Below a laser welding head, this part leads the focused beam and argon at up to 2 bar down to a copper nozzle. From the head's underside, which has a Ø30 bore and four M4 threads on a 44 mm circle, the nozzle's M12 x 1 thread starts 177 mm down and the focus lies 204 mm down; the beam is 12 mm wide at 250 mm above the focus, narrows evenly to it, and sweeps 5 mm across there. A wire guide's collar, bored 24 mm and 12 mm wide, is clamped on between 131 and 143 mm down and may pull sideways with 100 N; 200 a year are needed.

The beam narrows on its way down, so the bore can too. It is 24 mm at the top, then 20, then 11 mm above the nozzle's thread. At the top of the 11 mm bore, the beam is 12 × 69/250 = 3.3 mm wide and its sweep, which is widest at the focus, adds at most 5, so it needs no more than 8.3 mm and passes freely.

The part is turned from 6061 and anodised. At 181 mm long and 24 mm thick it is slender, so it runs against the tailstock and is drilled from both ends.

A Ø52 flange, 8 mm thick, takes the four M4 screws, and a 4 mm spigot centres it in the head. The outside is 23.94 mm where the collar sits, and steps up to 27 and 31 mm toward the flange. At the first step, 100 N × 82 mm on the 2 mm wall makes 12 MPa. The lower end tapers to 18 mm, which leaves room round the nozzle.

The part in FreeCAD (millimetres):

```python
"""Nozzle tube. Z runs up from the nozzle's tip, and the head's underside lies at z = 195."""

import math
import FreeCAD as App
import Part
from FreeCAD import Vector

Z = Vector(0, 0, 1)
CLEAR = {3: 3.4, 4: 4.5, 5: 5.5, 6: 6.6, 8: 9, 10: 11, 12: 13, 16: 18}


def polar(r, degrees):
    return r * math.cos(math.radians(degrees)), r * math.sin(math.radians(degrees))


def ring(count, circle, start=None):
    """Spots on a bolt circle; the first lies half a step off the axis unless start is given."""
    return [polar(circle / 2, (180 / count if start is None else start) + 360 * k / count) for k in range(count)]


def turned(profile):
    """A solid of revolution about Z, from an outline of (diameter, height)."""
    corners = [Vector(d / 2, 0, h) for d, h in profile]
    face = Part.Face(Part.makePolygon(corners + corners[:1]))
    return face.revolve(Vector(0, 0, 0), Z, 360)


BODY_LOW = 195
BEAM = 24
LENS = 30
EDGE = 0.5
COLLAR_SPOTS = ring(4, 44)
NOZZLE_LONG, NOZZLE_THREAD, TUBE_NECK = 18, 12, 24

neck = TUBE_NECK - 0.06
spigot = LENS - 0.04
collar = BODY_LOW - 8
top = BODY_LOW + 4

# Corners (diameter, height) from the bottom up, with the sharp ones chamfered by EDGE
outside = [
    (18, NOZZLE_LONG), (neck, 50), (neck, 140),
    (27 - 2 * EDGE, 140), (27, 140 + EDGE), (27, 165),
    (31 - 2 * EDGE, 165), (31, 165 + EDGE), (31, collar),
    (52 - 2 * EDGE, collar), (52, collar + EDGE), (52, BODY_LOW - EDGE), (52 - 2 * EDGE, BODY_LOW),
    (spigot, BODY_LOW), (spigot, top - EDGE), (spigot - 2 * EDGE, top),
]
bore = [
    (NOZZLE_THREAD + 2 * EDGE, NOZZLE_LONG), (NOZZLE_THREAD, NOZZLE_LONG + EDGE), (NOZZLE_THREAD, 30),
    (11, 30), (11, 60.4),
    (20, 62), (20, 169.3),
    (BEAM, 170), (BEAM, top - EDGE), (BEAM + 2 * EDGE, top),
]
nozzle_tube = turned(outside + bore[::-1])

# Clearance holes for the collar screws
collar_bolts = [Part.makeCylinder(CLEAR[4] / 2, 10, Vector(x, y, collar - 1), Z) for x, y in COLLAR_SPOTS]

result = nozzle_tube.cut(collar_bolts)
Part.show(result)
```
